Design the flange that joins a robot's roll gear to the ball spline nut that turns its tool shaft. One per robot, 600 a year.

Datum: the gear's output face, z up, on the shaft's axis.

- Gear: 60 mm outside diameter above z 0, to be centred on. Twelve M3 threads on a 54 mm circle, starting at z 6.5.
- Ball bearing, 37 mm outside and 7 mm wide, with its upper face at z 0.
- Below it a pressed-in grease dam, 32 mm in diameter and 3 mm thick, underside at z −12.
- Spline nut, fitted from below: 30 mm pilot, 6 mm long; four M4 screws on a 39 mm circle.
- A fixed ring of 65 mm bore surrounds it above z −2.
- An inductive switch of 1 mm range faces the axis at radius 32.6 mm, z 3.5. It must lose its signal at one angle.
- Torque 11 N m, tilting moment 60 N m.

Gear, bearing, dam and spline nut must share one axis, so the housing is turned from C45 with all four seats cut in one chucking: 60, 37, 32 and 30 mm.

Outside it is 64 mm, which leaves 0.5 mm to the fixed ring and 0.6 mm to the switch. A flat milled 1 mm deep into the upper rim widens that gap to 1.6 mm, beyond the switch's range. The rim is 2 mm thick there, so 1 mm remains; steel keeps it stiff and gives the switch a good target.

The body reaches 19 mm below the gear's face. Twelve M3 screws sit in counterbores with 10 mm of grip. A tilt of 60 N m pulls the worst of them with 2 × 60 / (12 × 0.027) = 370 N. The nut's four M4 take 1.5 kN each in threads 7.5 mm deep, which end above the spline pilot and below the bearing.

The model, in CadQuery:

```python
"""Spline housing. The roll gear's output flange: it carries the grease dam and the spline nut, and a flat on its rim is the origin dog.
Heights are above the floor that the robot stands on: the gear's output face, z 0 in the brief, is at z 350 here"""

import cadquery as cq

PITCH = {3: 0.5, 4: 0.7, 5: 0.8, 6: 1.0, 8: 1.25}
CLEARANCE = {3: 3.4, 4: 4.5, 5: 5.5, 6: 6.6, 8: 9}
COUNTERBORE = {3: 6, 4: 8, 5: 9.5, 6: 11}
RUN_OUT = 3                    # pitches that a blind hole is drilled past its thread
LEAD_IN = 0.5

# size 17, short and hollow
ROLL_GEAR_SPLINE = 60          # outside of the circular spline
ROLL_GEAR_SPLINE_CIRCLE = 54
ROLL_GEAR_HEIGHT = 23
GEAR_SCREWS = 12
HALF_STEP = 180 / GEAR_SCREWS
ROLL_Z = 373                   # the gear's mounting face
ROLL_OUT = ROLL_Z - ROLL_GEAR_HEIGHT
BEARING_6805 = (25, 37, 7)
DAM_D = 32
DAM_T = 3
DAM_ROOM = 1
HOUSING_D, HOUSING_BOTTOM, HOUSING_RIM, HOUSING_GRIP, HOUSING_FLAT = 64, 331, 5, 10, 31
SPLINE_NUT_D = 30
SPLINE_CIRCLE = 39

HOUSING_BEARING_Z = ROLL_OUT - BEARING_6805[2]
SLEEVE_BOTTOM = HOUSING_BEARING_Z - 1
DAM_Z = SLEEVE_BOTTOM - DAM_ROOM - DAM_T
HOUSING_TOP = ROLL_OUT + HOUSING_RIM


def housing_section():
    c, rim, pilot, seat, nut = LEAD_IN, HOUSING_D / 2, ROLL_GEAR_SPLINE / 2, BEARING_6805[1] / 2, SPLINE_NUT_D / 2
    dam = DAM_D / 2
    return [(nut, HOUSING_BOTTOM + c), (nut + c, HOUSING_BOTTOM), (rim - c, HOUSING_BOTTOM), (rim, HOUSING_BOTTOM + c), (rim, HOUSING_TOP),
            (pilot + c, HOUSING_TOP), (pilot, HOUSING_TOP - c), (pilot, ROLL_OUT), (seat + c, ROLL_OUT), (seat, ROLL_OUT - c),
            (seat, HOUSING_BEARING_Z), (dam + c, HOUSING_BEARING_Z), (dam, HOUSING_BEARING_Z - c), (dam, DAM_Z), (nut, DAM_Z)]


housing = cq.Workplane("XZ").polyline(housing_section()).close().revolve(360, (0, 0, 0), (0, 1, 0))

flat = cq.Workplane("XY", origin=(HOUSING_FLAT, 0, ROLL_OUT)).box(
    HOUSING_D - HOUSING_FLAT, 2 * HOUSING_D, HOUSING_RIM, centered=(False, True, False))
housing = housing.cut(flat)

housing = (
    housing.faces("<Z").workplane(origin=(0, 0, HOUSING_BOTTOM))
    .polarArray(ROLL_GEAR_SPLINE_CIRCLE / 2, HALF_STEP, 360, GEAR_SCREWS)
    .cboreHole(CLEARANCE[3], COUNTERBORE[3], ROLL_OUT - HOUSING_BOTTOM - HOUSING_GRIP)
)

# M4 threads for the spline nut
housing = (
    housing.faces("<Z").workplane(origin=(0, 0, HOUSING_BOTTOM))
    .polarArray(SPLINE_CIRCLE / 2, 0, 360, 4)
    .hole(4, 7.5)
    .faces("<Z").workplane(origin=(0, 0, HOUSING_BOTTOM))
    .polarArray(SPLINE_CIRCLE / 2, 0, 360, 4)
    .hole(4 - PITCH[4], 7.5 + RUN_OUT * PITCH[4])
)

result = housing
```
